Disinfectant fog must rise from a chamber to a head on top of a mast, and condensate must run back the same way. Taking the top face of the chamber's cover as datum, the cover has a 63.4 mm bore, 14 mm deep, with an O-ring of 63 mm bore and 3 mm cord centred 5 mm down. The head has a 63.2 mm socket whose end face lies 747 mm up. Between them the way is never narrower than 68 mm. The fog carries hypochlorous acid or peroxide. The head is pulled off upward for service, and the lower joint has to part and close blind. 300 are needed each year.

Standard 63 × 2 mm PVC pipe fits both ends as bought and stands the acid, so it only has to be sawn and chamfered. Its 59 mm bore is smooth, and drops run straight down.

The length is 758 mm. The top end is bonded into the head. The lower end reaches 11 mm into the cover, past the O-ring, which it squeezes by a fifth, and stops 3 mm above the seat. That gap matters: PVC this long grows about 1 mm over 20 degrees, and a pipe standing on its seat would push the head up. A 1 mm chamfer on the lower outer edge lets it enter the O-ring without cutting it.

CAD program (OpenSCAD, mm):

```openscad
// Duct liner. z = 0 is its lower end, 11 mm below the cover's top face; MAST_TOP, CHAMBER_TOP, COVER_TOP and LINER_Z are heights above the floor.

$fn = 96;

MAST_TOP = 1245;
LINER_D = 63;
LINER_WALL = 2;
TUBE_LEAD_IN = 1;  // the lower end is chamfered to enter its O-ring
CHAMBER_TOP = 494;
COVER_FLANGE = 4;
COVER_TOP = CHAMBER_TOP + COVER_FLANGE;
LINER_END = 11;
LINER_Z = COVER_TOP - LINER_END;

module make_tube(d, wall, length, lead_in) {
    rotate_extrude()
        polygon([
            [d / 2 - wall, 0],
            [d / 2 - lead_in, 0],
            [d / 2, lead_in],
            [d / 2, length],
            [d / 2 - wall, length]
        ]);
}

make_tube(LINER_D, LINER_WALL, MAST_TOP - LINER_Z, TUBE_LEAD_IN);
```
